- Turns a lift truck's leaf chain through 180 degrees.
- Chain: LH1244, pitch 19.05 mm, 31 wide, 18 high. Its two strands hang 116 mm apart, centre to centre.
- ISO 4347 asks for a tread of at least five pitches, and 32.5 mm between flanges.
- Runs on a fixed 29.9 mm pin, in a PTFE-lined bush 30 x 34 x 40 mm that has to be pressed in.
- Side room: 40.6 mm between its neighbours.
- A flat keeper lies 71 or 72 mm from the axis.
- Load: 20 kN on the pin, at up to 25 rpm, back and forth.
- Greasy chain, indoor air.
- Four per truck: 480 a year.

Strand spacing sets the tread: 116 - 18 = 98 mm, above the 95.3 that five pitches ask. The flanges stand 33 apart, which gives the chain 1 mm a side.

C45 bar, turned all over, stands the rolling contact of the link plates better than mild steel. The section is simple enough that casting would save little.

The flanges are 3.5 thick and 124 across, so they cover 13 of the chain's 18 mm. The keeper leaves at most 5 above the chain, so a slack chain can't climb over a flange.

At 40 wide, the sheave gives the bush its full length and keeps 0.3 to each neighbour. The bush then carries 20,000 / (30 x 40) = 17 MPa. Its bore in the sheave is 34, chamfered at both ends for pressing. Oil is the only finish, since grease from the chain keeps rust away.

CAD program (FreeCAD, mm):

```python
"""Chain sheave."""

import FreeCAD as App
import Part
from FreeCAD import Vector

CHAIN_H = 18
CHAIN_W = 31
SHEAVE_R = 58
SHEAVE_D = 124
SHEAVE_BUSH_OD = 34
CHAIN_SHEAVE_W = 40


def profile(*points):
    """The half section of a round piece; a corner is (diameter, z) or (diameter, z, chamfer)."""
    rim = []
    for k, (d, z, *chamfer_size) in enumerate(points):
        here = Vector(d / 2, 0, z)
        ways = [(Vector(n[0] / 2, 0, n[1]) - here).normalize() for n in (points[k - 1], points[(k + 1) % len(points)])]
        rim += [here + way * chamfer_size[0] for way in ways] if chamfer_size else [here]
    return Part.Face(Part.makePolygon(rim + [rim[0]]))


w, tread, flange = CHAIN_SHEAVE_W, 2 * SHEAVE_R - CHAIN_H, (CHAIN_SHEAVE_W - CHAIN_W - 2) / 2
half = profile(
    (SHEAVE_BUSH_OD, 0, 0.5),
    (SHEAVE_D, 0, 1),
    (SHEAVE_D, flange),
    (tread, flange),
    (tread, w - flange),
    (SHEAVE_D, w - flange),
    (SHEAVE_D, w, 1),
    (SHEAVE_BUSH_OD, w, 0.5),
)

result = half.revolve(Vector(0, 0, 0), Vector(0, 0, 1), 360)
Part.show(result)
```
